In each pod of a toy drone one part holds the motor and the rotor's bearings at the right distance. Datum: the rotor axis (x = 0, outward positive) and the lower shell's screw bosses (z = 0).

- Three bosses at (0, ±9.35) and (9.8, 0); the upper shell's bosses face them across a 1.0 mm gap. 1.4 mm screws pass through.
- Two bushes, 1.5 x 4 x 2 mm. The gear's hub runs on top of the upper one at z = 2.2; a thrust washer runs under the lower one, whose face must be at z = -7.8.
- Motor: 7.0 x 20 mm can, axis at x = -8.55, front face at z = 1.5, with a 3.5 mm pinion on top. It gets hot. Two 0.7 mm wires rise along its inboard side.
- The 14.8 mm gear wheel's underside is at z = 2.7; loose wires must stay out of it.
- The pod floor, z = -1.8 to -3, has holes of 6.0 mm at the rotor and 9.0 mm at the motor. An opening from x = -6.5 to -2, y = ±3.3, joins them; a lamp's two 0.6 mm wires rise through it. The hollow leg hangs under the floor and narrows downward round the motor.
- Rotor torque 4.5 mN m at up to 7,000 rpm; 200,000 a year.

Gear centres of 8.55 mm must hold beside a hot motor, so both bores sit in one moulding of glass-filled PBT, which is stiff and takes up little water.

The bearing tube and motor sleeve have walls of about 0.8 mm round their bores and pass through the floor's holes. The bores are loose, with eight small crush ribs each: 6.91 mm across the ribs for the 7.0 mm can and 3.94 mm for the 4.0 mm bushes. The ribs yield, so the thin walls are not strained. A lip with a 4.2 mm hole stops the motor's face and lets the pinion through.

A 1 mm deck joins tube, sleeve and three ears, and keeps wires below the gear. The ears fill the gap between the bosses. Beams 1.2 mm high stiffen them and end 0.5 mm under the wheel.

A 1.9 mm slit down the sleeve gives the motor's two wires their way up.

The mould parts on top of the ears.

The model, in CadQuery:

```python
"""Carrier. A bearing tube and a slit motor sleeve under a deck that keeps the wires from the gear, with three ears that the shells clamp.

Here z = 0 is the tube's lower end, 7.8 below the brief's datum, the lower shell's screw bosses. CARRIER_Z, EAR_Z and MOTOR_Z are heights in the whole drone."""

import math
import cadquery as cq

DRAFT = 0.7
BOSS = 3.1
POD_SCREW_W = 9.35
POD_SCREW_X = 9.8
POD_SCREWS = [(0, -POD_SCREW_W), (0, POD_SCREW_W), (POD_SCREW_X, 0)]
MODULE = 0.3
PINION_TEETH = 9
WHEEL_TEETH = 48
CENTRES = MODULE * (PINION_TEETH + WHEEL_TEETH) / 2
MOTOR_D = 7
MOTOR_Z = 30.5
MOTOR_CRUSH, BUSH_CRUSH, CRUSH_ROOM = 0.09, 0.06, 0.1  # on the diameter: the ribs' grip, and the bore's play
CRUSH_RIBS, CRUSH_RIB = 8, 0.4  # their number and radius
MOTOR_GRIP = 5.5
CARRIER_Z, CARRIER_H, CARRIER_WALL, DECK_W = 21.2, 10, 0.8, 14.6
EAR_Z, EAR_T, EAR_W, EAR_HOLE = 29, 1, 3.1, 1.5
BUSH = (1.5, 4, 2)


def peg(x, y, d, tip, root, draft=DRAFT):
    """A round boss or core pin along z, d across at its tip and drafted toward its root."""
    length = abs(root - tip)
    return cq.Solid.makeCone(
        d / 2, d / 2 + length * math.tan(math.radians(draft)), length, cq.Vector(x, y, tip), cq.Vector(0, 0, root - tip)
    )


def rib(xs, width, tip, root):
    """A square rib along z, centred on y = 0 and drafted from its tip toward its root."""
    height = abs(root - tip)
    more = 2 * height * math.tan(math.radians(DRAFT))
    plane = cq.Plane(origin=(sum(xs) / 2, 0, root), xDir=(1, 0, 0), normal=(0, 0, tip - root))
    return cq.Workplane(plane).rect(abs(xs[1] - xs[0]) + more, width + more).extrude(height, taper=DRAFT)


def ribbed_bore(x, top, d, crush, depth):
    """A bore with play, and round crush ribs that grip a diameter d without straining the wall."""
    plane = cq.Workplane("XY", origin=(x, 0, top))
    ribs = (
        plane.polarArray((d - crush) / 2 + CRUSH_RIB, 180 / CRUSH_RIBS, 360, CRUSH_RIBS)
        .circle(CRUSH_RIB)
        .extrude(-depth)
    )
    return plane.circle((d + CRUSH_ROOM) / 2).extrude(-depth).cut(ribs)


ear, face = EAR_Z - CARRIER_Z, MOTOR_Z - CARRIER_Z
deck = cq.Workplane("XY", origin=(0, 0, ear))
carrier = (
    deck.polyline([(0, -DECK_W / 2), (0, DECK_W / 2), (-CENTRES, MOTOR_D / 2 + 0.6), (-CENTRES, -MOTOR_D / 2 - 0.6)])
    .close()
    .extrude(EAR_T)
    .union(deck.slot2D(2 * POD_SCREW_W + EAR_W, EAR_W, 90).extrude(EAR_T))
    .union(deck.center(POD_SCREW_X / 2, 0).slot2D(POD_SCREW_X + EAR_W, EAR_W).extrude(EAR_T))
)
for x, bore in ((0, BUSH[1]), (-CENTRES, MOTOR_D)):
    carrier = carrier.union(peg(x, 0, bore + 2 * CARRIER_WALL, 0, ear + EAR_T))
    carrier = carrier.union(peg(x, 0, bore + 2 * CARRIER_WALL, CARRIER_H, ear + EAR_T))
carrier = carrier.union(rib((-CENTRES / 2 - 0.5, -2), 0.7, 0, ear))

beam, reach = EAR_W / 2, BOSS / 2 + 0.3  # beams stiffen the ears against the rotor's rocking
carrier = carrier.union(
    deck.box(beam, 2 * (POD_SCREW_W - reach), CARRIER_H - ear, centered=(True, True, False))
).union(deck.box(POD_SCREW_X - reach, beam, CARRIER_H - ear, centered=(False, True, False)))

carrier = carrier.cut(cq.Workplane("XY").pushPoints(POD_SCREWS).circle(EAR_HOLE / 2).extrude(CARRIER_H))
for top in (BUSH[2], CARRIER_H):
    carrier = carrier.cut(ribbed_bore(0, top, BUSH[1], BUSH_CRUSH, BUSH[2]))
carrier = (
    carrier.cut(ribbed_bore(-CENTRES, face, MOTOR_D, MOTOR_CRUSH, MOTOR_GRIP))
    .cut(peg(0, 0, BUSH[1] - 0.9, CARRIER_H, 0))
    .cut(peg(-CENTRES, 0, MOTOR_D + CRUSH_ROOM + 0.02, face - MOTOR_GRIP, 0))
    .cut(cq.Workplane("XY").center(-CENTRES, 0).circle(2.1).extrude(CARRIER_H))
    .cut(peg(0, 0, BUSH[1] - 0.15, 0.4, 0, 25))
    .cut(peg(0, 0, BUSH[1] - 0.15, CARRIER_H - 0.4, CARRIER_H, 25))
    .cut(peg(-CENTRES, 0, MOTOR_D - 0.15, face - MOTOR_GRIP + 0.5, face - MOTOR_GRIP, 15))
)
# the slit, and a step that clears the leg
carrier = carrier.cut(rib((-CENTRES - 5, -CENTRES - 2), 1.9, ear, 0)).cut(rib((-CENTRES - 5, -CENTRES), 10, 3.5, 0))

result = carrier
```
